Design the lower skin of a drone's front frame box, 400 a year. Positions are millimetres forward of the rotors' midpoint, then either side of the centre line. M4 screws fix it to an 8 mm end bar at 339 (±40) and an 8 mm cross member at 84 (±79, ±145). Two 48 mm square arm roots run outward at 47° to the centre line; their paired M4 screws, 36 apart, centre on (242.0, ±241.1) and (174.5, ±168.6), with 4 mm pins at (232.0, ±203.9) and (169.5, ±189.7). The side rails' outer faces are at ±195. M5 leg screws pass at 108 and 144 (±185). M4 screws hang pumps at 142 and 166 (±30), a camera at 256 (±26) and hose tees at 152 (±143). Lead bundles in 20 mm grommets pass at 110 (±96). Full thrust of 210 N per arm loads the box in twist, amid spray.

The rails and bars carry bending, but the roots stop inside the box, so its two skins take over each arm's bending and keep the parts from shifting against each other. The rotor is 615 mm out from the middle of the root's screws, so 210 N gives 129 N·m, and over the box's 48 mm height that is a pull of about 2.7 kN in this sheet. Shared by a root's two 4 mm pins, it presses on the 1.5 mm sheet with 224 MPa; 6061-T6 yields in bearing at about 386 MPa. A skin loaded in its own plane can be thin: 1.5 mm 6061-T6, laser cut in one flat piece and anodised.

The outline runs from the front face of the end bar to the rear face of the cross member, and out to the rails. Two lobes follow the arm roots. Each reaches 5 mm past the root's sides and ends 12 mm beyond the outer screws, which leaves an edge around the holes.

Screw holes are 4.5 mm for M4 and 5.5 mm for M5, so the sheet goes on without forcing. The four pin holes are cut at 4 mm: the pins locate the roots and take shear before the screws can slip in their clearance. The two 20 mm holes take the grommets that keep the leads off the cut edge.

The part in CadQuery (millimetres):

```python
"""Front tray. x = 0 is the rotors' midpoint and forward is -x; the sheet's underside lies on z = 0."""

import math
import cadquery as cq

PLATE_T = 1.5
ROTOR_X = 628
ROTOR_Y = 655
SWEEP = 133  # the right arms' direction, from +x
REACH = 420  # from the hinge face to the rotor axis
CLEAR = {4: 4.5, 5: 5.5}  # clearance holes


def both_sides(half):
    """A closed outline from its +y half."""
    return [*half, *((x, -y, r) for x, y, r in reversed(half))]


def shape(corners):
    """A closed wire through corners (x, y, radius)."""
    points = [cq.Vector(x, y) for x, y, _ in corners]
    turns = []
    for k, (_, _, r) in enumerate(corners):
        at = points[k]
        a, b = (at - points[k - 1]).normalized(), (points[(k + 1) % len(points)] - at).normalized()
        bend = a.getAngle(b)
        run = r * math.tan(bend / 2)
        turns.append((at - a * run, at + (b - a).normalized() * (r / math.cos(bend / 2) - r), at + b * run))
    outline = cq.Workplane("XY").moveTo(turns[-1][2].x, turns[-1][2].y)
    for start, middle, end in turns:
        outline = outline.lineTo(start.x, start.y).threePointArc(middle, end)
    return outline.close()


def grid(xs, ys):
    return [(x, y) for x in xs for y in ys]


def pm(value):
    return value, -value


def rotor_place(side):
    """On the rotor axis, with x outward along the arm."""
    return cq.Location((-ROTOR_X, side * ROTOR_Y, 0), (0, 0, 1), side * SWEEP)


def hinge_place(side):
    """On the hinge face, with x outward along the arm and y toward the side that it folds to."""
    return rotor_place(side) * cq.Location((-REACH, 0, 0), (1, 0, 0), 180 if side > 0 else 0)


def on_arm(back, across=0.0, side=1):
    """A point of the plan, so far back from the hinge face and so far toward the folding side."""
    x, y, _ = (hinge_place(side) * cq.Location((-back, across, 0))).toTuple()[0]
    return x, y


CANOPY_SIDE = 206  # half width at the lower edge, beside the rails
CANOPY_END = -354
GEAR_X = 68
LEG_TOP_X = 194
RAIL_OUT = 195
CROSS_X = -84
CROSS_T = 8
CROSS_TAPS_Y = (-145, -79, 79, 145)
FOOT_SCREW_X, FOOT_SCREW_Y = 18, 185
FOOT_SCREWS = grid([GEAR_X - LEG_TOP_X + x for x in pm(FOOT_SCREW_X)], pm(FOOT_SCREW_Y))
END_HALF, END_TAPS_Y = 80, pm(40)
END_X = CANOPY_END + (CANOPY_SIDE - RAIL_OUT + CROSS_T / 2)
ROOT_SCREW_Y = 18
ROOT_SCREWS = (146, 245)
ROOT_PINS = [(180, -ROOT_SCREW_Y), (233, ROOT_SCREW_Y)]  # they locate it and carry the plates' shear
ROOT_PIN_D = 4
WEB_BACK = 156
PLATE_FROM = 134
HANGER_SCREWS, CAMERA_SCREWS = grid((-142, -166), pm(30)), grid([-256], pm(26))
TEE_SCREWS = grid([-152], pm(143))
CABLE_HOLES = grid([-110], pm(96))  # in the front tray, for the pumps' and sensors' leads
GROMMET_HOLE = 20


def plate_screws():
    """The M4 screws that fix the skin to the roots, the cross member and the end bar."""
    roots = [on_arm(back, y, side) for side in (1, -1) for back, y in grid(ROOT_SCREWS, pm(ROOT_SCREW_Y))]
    return roots + grid([CROSS_X], CROSS_TAPS_Y) + grid([END_X], END_TAPS_Y)


def plate_pins():
    return [on_arm(back, y, side) for side in (1, -1) for back, y in ROOT_PINS]


medium = HANGER_SCREWS + CAMERA_SCREWS + TEE_SCREWS

lobe = [(*on_arm(WEB_BACK, -29), 10), *((*on_arm(PLATE_FROM, y), 4) for y in pm(-29))]
half = [(END_X - CROSS_T / 2, END_HALF + 4, 10), *lobe, (-156, RAIL_OUT, 40), (CROSS_X + CROSS_T / 2, RAIL_OUT, 2)]

part = shape(both_sides(half)).extrude(PLATE_T)
for d, points in (
    (ROOT_PIN_D, plate_pins()),
    (CLEAR[4], plate_screws() + medium),
    (CLEAR[5], FOOT_SCREWS),
    (GROMMET_HOLE, CABLE_HOLES),
):
    part = part.pushPoints(points).circle(d / 2).cutThruAll()

result = part
```
